- Carries the servo motor that rolls a robot's forearm through a toothed belt, and lets the belt be tensioned.
- Datum: the motor's axis. The driven shaft lies 64.7 mm inboard.
- Motor: 60 mm square flange, 50 mm spigot 3 mm high, four screw holes for M5 on a 70 mm circle.
- The housing has two posts with M5 threads, 6.7 mm inboard of the datum and 45 mm above and below it. Post faces lie 5 mm in front of the motor's flange.
- Everything goes in from the motor's side, through an opening that ends 35 mm outboard, 62 mm above and 77 mm below the datum, with R40 corners.
- Belt pull on the shaft: about 150 N.
- 300 a year, inside a closed housing.

The gap between flange and posts sets the thickness at 5 mm. That is enough for M5 threads in laser-cut S235, so the motor is screwed to the plate without nuts, and the spigot sits in a 50.2 mm hole.

Tension comes from two slots, 9.5 × 5.5 mm, that lie along the line between the shafts. They let the plate move 2 mm either way. Two M5 screws at 5 kN each hold 2 × 5,000 × 0.15 = 1,500 N by friction, ten times the belt's pull. Their heads stand 45 mm from the axis, clear of the 60 mm motor, so a key reaches them from behind.

The outline is 64 mm wide and 110 mm high with cut corners. A square outer corner would lie 49 mm from the centre of the opening's R40 corner, and would not go through. Zinc plating keeps rust off.

CAD program (OpenSCAD, mm):

```openscad
/*
J4 motor plate; J4 is the axis that rolls the forearm.

The motor's axis, the brief's datum, runs along x at y = 64.7 and z = 200. The motor's flange bears on the face at x = 156.
Inboard is -y, and up is +z.
*/

$fn = 96;

CLEAR_5 = 5.5;  // ISO 273

function belt_centres(length, large, small) =
    let (b = length - PI * (large + small) / 2)
    (b + sqrt(b * b - 2 * pow(large - small, 2))) / 4;

J4_Z = 200;
M60_PILOT = 50;
M60_CIRCLE = 70;
M60_SCREW = 5;
J4_TEETH = [48, 24];
J4_BELT = 315;
J4_MOTOR = [156, belt_centres(J4_BELT, 5 * J4_TEETH[0] / PI, 5 * J4_TEETH[1] / PI), J4_Z];
J4_PLATE_T = 5;
J4_POSTS = [58, 45];
CORNER_R = 6;

// Threads for the motor, which stand at their major diameter.
module motor_holes() {
    for (k = [0:3])
        rotate(45 + 90 * k)
            translate([M60_CIRCLE / 2, 0])
                circle(d = M60_SCREW);
}

module outline() {
    offset(r = CORNER_R)
        offset(delta = -CORNER_R)
            polygon([[-32, -32], [-20, -55], [6, -55], [32, -30],
                     [32, 30], [6, 55], [-20, 55], [-32, 32]]);
}

module slot(length, width) {
    hull()
        for (side = [-1, 1])
            translate([side * (length - width) / 2, 0])
                circle(d = width);
}

module plate_profile() {
    difference() {
        translate([J4_MOTOR[1], J4_Z])
            difference() {
                outline();
                circle(r = M60_PILOT / 2 + 0.1);
                motor_holes();
            }
        for (side = [-1, 1])
            translate([J4_POSTS[0], J4_Z + side * J4_POSTS[1]])
                slot(CLEAR_5 + 4, CLEAR_5);
    }
}

translate([J4_MOTOR[0], 0, 0])
    rotate([90, 0, 90])
        linear_extrude(height = J4_PLATE_T)
            plate_profile();
```
